The piston of a two-jaw gripper drives both jaw levers through this part. Datum: x from the cylinder axis, y rearward from the housing's front face, jaws closed.

- Levers: 4 mm rollers at x ±6.85, y 14. With this part drawn back 11 mm they stand at x ±3.64, y 10.7, and their lever arm falls from 10 to 6.7. Lever cheeks are 4.2 apart.
- Thrust 100 N forward to close, with an even grip; 86 N back, which must pull the levers in.
- Closed, it must resist 330 N at each roller.
- A 3 mm cross pin along z at y 6.5 carries guide shoes.
- Ahead: jaw backs at y −6.8, rising at 45° beyond x ±8.6; two 8 mm screw heads centred at y −10, between x ±0.5 and ±2.
- Housing pocket 20 wide, 8 high, to y 26.
- Rod: 6 mm sealed bronze bore, y 26.1 to 29.3; piston pilot 6 mm, floor at y 32.4, M3 bolt entering 4.6.
- 1,000 a year.

Tracks and rod need hard faces on a tough core, so I use 16MnCr5 in one piece. The rod is turned on round bar and the plate milled from its head. It is then case hardened short of the thread and ground, and the rod is hard chromed to 5.97.

The plate is 4 thick, for 0.2 of play between the cheeks. Each track's inner flank closes the jaw. It steepens from 10.5° to 15.5° as the roller's lever arm grows, which evens the grip. A 12° land, 2.3 long, follows, because a flatter face lets the same thrust hold back more force.

The outer lips, at 13°, pull the levers in. Both hang on the nose, which ends at y −6.4 and is recessed round the screw heads, 0.4 clear of them. The lip roots are the weak spot: I estimate up to 565 MPa when a part sticks and 775 if only one jaw does, against a fatigue limit near 860. This needs a test.

CAD program (CadQuery, mm):

```python
"""Wedge rod."""

import math
import cadquery as cq

SIDES = (1, -1)
EDGE = 0.3  # chamfer on outer edges and lead-ins
BREAK = 0.2  # chamfer on small pieces
POINT = 140  # angle of the drills' points
COVER_Y = 26.1
LEAD_L, LEAD_ANGLE = 0.6, 30  # lead-ins for the O-rings
JAW_STROKE = 4
PIVOT_X, PIVOT_Y = 13.75, 4
FRONT_ARM = 10.8
FOLLOWER = cq.Vector(-6.9, 10)  # from the pivot
FOLLOWER_D = 4
STROKE = 11
WEDGE_T, WEDGE_W, WEDGE_NOSE_W, WEDGE_FRONT, WEDGE_WIDEST, WEDGE_BACK, WEDGE_R = 4, 19.2, 18.4, -6.4, 6, 14.8, 2  # the nose carries both lips
RECESS_W, RECESS_Y, RECESS_R = 4.8, -5.6, 1.6  # the nose is set back round the two screw heads ahead of it
RAMP_FOOT, RAMP_TOP, RAMP_R = 10.5, 15.5, 120
LOCK_ANGLE, LOCK_L, LOCK_R = 12, 2.3, 10  # the flatter, ground land that follows it
TRACK_PLAY, TRACK_OVERRUN, TRACK_R = 0.08, 0.8, 1.9  # the track runs on past the open end, with no pocket to fall into
SHOE_Y = 6.5
CROSS_PIN_D = 3
CROSS_PIN_SEAT = 3.03
ROD_D = 5.97
ROD_NECK_D = 5.5
ROD_NECK_L = 0.8
BOLT_D, BOLT_PITCH, BOLT_DEPTH, BOLT_DRILLED, BOLT_MOUTH = 3, 0.5, 5.4, 6.4, 3.3  # a tapped hole: thread depth, drill depth, countersink
PISTON_RECESS = 1.1
PILOT_DEPTH = 3.4
DAMPER_T = 0.8
COVER_L = 3.2


def turned(v, angle):
    """A vector turned about z."""
    c, s = math.cos(math.radians(angle)), math.sin(math.radians(angle))
    return cq.Vector(v.x * c - v.y * s, v.x * s + v.y * c)


def slope(angle):
    """The way that leans outward from +y by this angle."""
    return turned(cq.Vector(0, 1), -angle)


def crossing(a, a_angle, b, b_angle):
    """Where two sloping lines through these points meet."""
    return a + slope(a_angle) * ((b - a).cross(slope(b_angle)).z / slope(a_angle).cross(slope(b_angle)).z)


LEAD_SLOPE = math.tan(math.radians(LEAD_ANGLE))
LEAD_W = LEAD_L * LEAD_SLOPE
PIVOT = cq.Vector(PIVOT_X, PIVOT_Y)
SWING = math.degrees(math.asin(JAW_STROKE / FRONT_ARM))
TRACK_CLOSED = PIVOT + FOLLOWER  # where the follower stands in the wedge's track
TRACK_OPEN = PIVOT + turned(FOLLOWER, SWING) - cq.Vector(0, STROKE)
TRACK_WAY = (TRACK_CLOSED - TRACK_OPEN).normalized()
TRACK_ANGLE = math.degrees(math.asin(TRACK_WAY.x))
LIP_ANGLE = TRACK_ANGLE + math.degrees(TRACK_PLAY / (TRACK_CLOSED - TRACK_OPEN).Length)
LIP = TRACK_OPEN + slope(LIP_ANGLE + 90) * (FOLLOWER_D / 2)  # on the straight outer flank, which pulls the jaws open
LOCK = TRACK_CLOSED - slope(LOCK_ANGLE + 90) * (FOLLOWER_D / 2)  # on the inner flank, which closes them
KNEE = LOCK - slope(LOCK_ANGLE) * LOCK_L
FOOT = TRACK_OPEN - slope(RAMP_FOOT + 90) * (FOLLOWER_D / 2 + TRACK_PLAY)
TRACK_END = TRACK_OPEN - TRACK_WAY * (FOLLOWER_D / 2 + TRACK_OVERRUN)
COVER_END = COVER_Y + COVER_L
PISTON_Y = COVER_END + DAMPER_T - PISTON_RECESS
ROD_END = PISTON_Y + PILOT_DEPTH
WEDGE_HALF = [(WEDGE_NOSE_W / 2, WEDGE_FRONT, WEDGE_R), (WEDGE_W / 2, WEDGE_WIDEST, 0), (WEDGE_W / 2, WEDGE_BACK, 0)]
WEDGE_PLAN = WEDGE_HALF + [(-x, y, r) for x, y, r in reversed(WEDGE_HALF)]
RECESS_HALF = [(RECESS_W / 2 + RECESS_W, RECESS_Y - RECESS_W, 0), (RECESS_W / 2, RECESS_Y, RECESS_R)]  # its flanks run out at 45 degrees
RECESS_PLAN = RECESS_HALF + [(-x, y, r) for x, y, r in reversed(RECESS_HALF)]


def track_plan(side):
    """One track, open to the rear."""
    crest = crossing(LOCK, LOCK_ANGLE, cq.Vector(0, WEDGE_BACK - BREAK), 90)
    behind = crest + cq.Vector(-FOLLOWER_D, FOLLOWER_D)
    return [(side * p.x, p.y, r) for p, r in (
        (behind, 0), (crest, 0), (crossing(LOCK, LOCK_ANGLE, KNEE, RAMP_TOP), LOCK_R), (crossing(KNEE, RAMP_TOP, FOOT, RAMP_FOOT), RAMP_R),
        (crossing(FOOT, RAMP_FOOT, TRACK_END, TRACK_ANGLE + 90), TRACK_R), (crossing(LIP, LIP_ANGLE, TRACK_END, TRACK_ANGLE + 90), TRACK_R),
        (crossing(LIP, LIP_ANGLE, behind, 90), 0))]


def outline(corners):
    """A closed wire through corners (x, y, radius)."""
    wire = cq.Workplane("XY")
    ring = [cq.Vector(x, y) for x, y, _ in corners]
    for k, (_, _, radius) in enumerate(corners):
        back, on = (ring[k - 1] - ring[k]).normalized(), (ring[(k + 1) % len(ring)] - ring[k]).normalized()
        half = back.getAngle(on) / 2
        cut = radius / math.tan(half) if radius else 0
        start, end = ring[k] + back * cut, ring[k] + on * cut
        wire = wire.lineTo(start.x, start.y) if k else wire.moveTo(start.x, start.y)
        if radius:
            middle = ring[k] + (back + on).normalized() * (radius / math.sin(half) - radius)
            wire = wire.threePointArc((middle.x, middle.y), (end.x, end.y))
    return wire.close()


def point_length(d):
    return d / 2 / math.tan(math.radians(POINT / 2))


wedge = outline(WEDGE_PLAN).extrude(WEDGE_T / 2, both=True)
wedge = wedge.cut(outline(RECESS_PLAN).extrude(WEDGE_T, both=True))
for side in SIDES:
    wedge = wedge.cut(outline(track_plan(side)).extrude(WEDGE_T, both=True))
wedge = wedge.edges("|X").edges(">Y").edges("<X or >X").chamfer(EDGE)  # the lips lead the wedge into the levers' clefts
wedge = (
    wedge.faces(">Z").workplane(origin=(0, SHOE_Y, 0)).hole(CROSS_PIN_SEAT)
    .edges(cq.selectors.BoxSelector((-1, SHOE_Y - 1, -WEDGE_T), (1, SHOE_Y + 1, WEDGE_T)))
    .chamfer((CROSS_PIN_D + 2 * BREAK - CROSS_PIN_SEAT) / 2)
)

neck, r = WEDGE_BACK + ROD_NECK_L, ROD_D / 2
shaft = (
    cq.Workplane("XY")
    .polyline([(0, WEDGE_BACK), (ROD_NECK_D / 2, WEDGE_BACK), (ROD_NECK_D / 2, neck), (r, neck),
               (r, ROD_END - LEAD_L), (r - LEAD_W, ROD_END), (0, ROD_END)])
    .close()
    .revolve(360, (0, 0), (0, 1))
)

drill = BOLT_D - BOLT_PITCH
tapped = (
    cq.Workplane("XY", origin=(0, ROD_END, 0))
    .polyline([(0, 0), (BOLT_MOUTH / 2, 0), (BOLT_D / 2, -(BOLT_MOUTH - BOLT_D) / 2), (BOLT_D / 2, -BOLT_DEPTH),
               (drill / 2, -BOLT_DEPTH), (drill / 2, -BOLT_DRILLED), (0, -BOLT_DRILLED - point_length(drill))])
    .close()
    .revolve(360, (0, 0), (0, 1))
)

result = wedge.union(shaft).cut(tapped)
```
